The tilting joint at a haptic device's fingertip turns on short pins. This one also carries the magnet whose angle is read. All distances run outward from the joint's centre.

- Bearing: 2 mm bore, 2.3 mm wide, inner ring 2.9 mm across, outer face at 5.7 mm. It is already seated, and no press force may go through its balls.
- Yoke arm: from 6.1 to 8.1 mm, with a 2.5 mm hole. The pin is fast in the arm.
- Magnet: a disc 3 mm across and 1 mm thick, centred on the axis.
- Sensor chip: face at 10.3 mm; the gap to the magnet should be 0.5 mm.
- Room for the pin's head: 5.6 mm across.
- Load: 4.8 N across the pin.
- It must come out again for repair.
- 40 a year.

Since nothing may be pressed through the bearing, the pin slides in by hand and is bonded in the arm. Its journal is 1.99 mm, and the body is 2.47 mm in the 2.5 mm hole, which leaves a thin bond line. The shoulder between them meets the inner ring at 5.7 mm and sets the depth.

The head is 4.8 mm across and stops 0.1 mm short of the arm, so the shoulder always seats first. A blade under the head lifts the pin out once the bond is broken.

A cup 3.1 mm wide and 0.5 mm deep centres the magnet, whose face then stands at 9.8 mm, 0.5 mm from the chip.

The pin is turned from stainless 303, which is hardly magnetic and so doesn't draw off the magnet's field. Strength is no issue: 4.8 N at the middle of the bearing bends the journal by 5.5 N mm, or 7 MPa.

The part in build123d (millimetres):

```python
"""Magnet pin. The origin is on its axis, in the yoke arm's outer face, 8.1 mm from the joint's centre; z runs outward."""

from build123d import *

GIMBAL_BEARING = dict(bore=2, outer=5, width=2.3, ring=2.9)  # 682ZZ
SMALL_MAGNET_D = 3
LEAD_IN = 0.3
GLUE_GAP = 0.1
JOURNAL_PLAY = 0.01  # the journal is so much under size, and h6: it slides into a bearing that is already seated, and loads no ball
BLOCK_W = 11.4
YOKE_GAP = 12.2
YOKE_T = 2
PIN_SEAT = 2.5
PIN_HEAD = (4.8, 1.2)
PIN_CUP = 0.5
PIN_PLAY, PIN_LIFT = 0.03, 0.1  # the bond line in its seat, and the gap under its head
YOKE_OUTSIDE = YOKE_GAP / 2 + YOKE_T
Z = Vector(0, 0, 1)
CUT = Mode.SUBTRACT


def rod(d, at, way, length, mode=Mode.ADD):
    with Locations(Plane(at, z_dir=way)):
        Cylinder(d / 2, length, align=(Align.CENTER, Align.CENTER, Align.MIN), mode=mode)


def hole(d, at, way, depth, mouth=0):
    """A hole from a face; mouth is the diameter of its 90 degree countersink or lead-in."""
    rod(d, at, way, depth, CUT)
    if mouth:
        with Locations(Plane(at, z_dir=way)):
            Cone(mouth / 2, d / 2, (mouth - d) / 2, align=(Align.CENTER, Align.CENTER, Align.MIN), mode=CUT)


def turned(profile, mode=Mode.ADD):
    """Revolves (diameter, z) corners about z."""
    with BuildSketch(Plane.XZ) as section:
        Polygon(*[(d / 2, z) for d, z in profile], align=None)
    revolve(section.sketch, Axis.Z, mode=mode)


def gimbal_pin_profile(head):
    (d, h), shoulder, journal = head, BLOCK_W / 2 - YOKE_OUTSIDE, GIMBAL_BEARING["bore"] - JOURNAL_PLAY
    tip, body = shoulder - GIMBAL_BEARING["width"], PIN_SEAT - PIN_PLAY
    return [(d - 0.3, h), (d, h - 0.15), (d, PIN_LIFT), (body, PIN_LIFT), (body, shoulder), (journal, shoulder), (journal, tip + LEAD_IN), (journal - 2 * LEAD_IN, tip)]


head = PIN_HEAD
cup = PIN_CUP

profile = gimbal_pin_profile(head)
with BuildPart() as pin:
    turned([(0, head[1]), *profile, (0, profile[-1][1])])
    if cup:
        hole(SMALL_MAGNET_D + GLUE_GAP, (0, 0, head[1]), -Z, cup)

result = pin.part
```
